- Gives a robot vacuum cleaner its grip on tiles, wood and short carpet, and at the edges of 15 mm thresholds.
- Datum: the wheel's axis and mid-plane.
- It sits on a rigid ABS rim 16 mm wide. The rim's radius is 31.0 mm at the mid-plane and 30.85 mm at both edges.
- The axle runs 35 mm above the floor.
- Load on each wheel: up to 14 N. Drive torque: 0.12 N m in steady running, 0.6 N m at its peak.
- It must not creep round the rim or walk off it.
- Dust, hair and wet floors; no marks on light flooring.
- Two in each robot, 200,000 a year.

At its peak the drive pulls with 0.6 / 0.035 = 17 N at the tread, more than the wheel's own load. A stretched-on ring could creep under that, so I mould the tyre from TPE straight over the rim, where it bonds. The rim's crown of 0.15 mm also keeps it from walking sideways.

The 35 mm axle height sets the outside diameter at 70 mm, which leaves 4 mm of elastomer. Each half of the width carries 20 grooves, 3.8 mm wide and 1.8 mm deep, so 2.2 mm remains under them. The blocks between can hook on a threshold's edge where friction alone would slip.

The two rows are staggered by half a pitch. One row has a block down where the other has a groove, which smooths the running. The mould parts between the rows, and each half tapers by 1 degree toward its edge so that it leaves the cavity.

CAD program (build123d, mm):

```python
"""Tyre. Two rows of staggered blocks, moulded over the hub."""

from build123d import *

DRAFT = 0.6
TYRE_R = 35
TYRE_W = 16
HUB_R = 31
TREAD_BLOCKS = 20


class Drafted(BasePartObject):
    """An outline extruded from root to tip, narrowing by the draft. It has its true size at the tip, or at the height true."""

    def __init__(self, outline, root, tip, true=None, draft=DRAFT, plane=Plane.XY, mode=Mode.ADD):
        neutral = Plane((0, 0, tip if true is None else true), z_dir=(0, 0, tip - root))
        solids = []
        for face in outline.faces():
            prism = Solid.extrude(face.moved(Pos(0, 0, root)), (0, 0, tip - root))
            walls = [f for f in prism.faces() if abs(f.normal_at().Z) < 0.5]
            solids.append(prism.draft(walls, neutral, draft).moved(plane.location))
        super().__init__(Part(solids), mode=mode)


class Turned(BasePartObject):
    """A profile of (r, z) points turned about z, all round or over an arc that is centred on -y. A third number rounds a corner."""

    def __init__(self, *profile, arc=360, mode=Mode.ADD):
        face = Face(Wire.make_polygon([(r, 0, z) for r, z, *_ in profile]))
        for r, z, blend in (point for point in profile if len(point) > 2):
            face = face.fillet_2d(blend, [face.vertices().sort_by_distance((r, 0, z))[0]])
        super().__init__(Part([Solid.revolve(face, arc, Axis.Z).rotate(Axis.Z, -90 - arc / 2 if arc < 360 else 90)]), mode=mode)


CUT = Mode.SUBTRACT
HUB_CROWN = 0.15  # the rim is fuller in the middle, for draft, and keys the tyre


def tread_outline(phase):
    with BuildSketch() as tread:
        Circle(TYRE_R)
        with PolarLocations(TYRE_R, TREAD_BLOCKS, 360 / TREAD_BLOCKS * phase):
            Rectangle(3.6, 3.8, mode=CUT)
    return tread.sketch


half = TYRE_W / 2
with BuildPart() as tyre:
    Drafted(tread_outline(0.25), 0, half, true=0, draft=1)
    Drafted(tread_outline(0.75), 0, -half, true=0, draft=1)
    Turned((0, -half), (HUB_R - HUB_CROWN, -half), (HUB_R, 0), (HUB_R - HUB_CROWN, half), (0, half), mode=CUT)

result = tyre.part
```
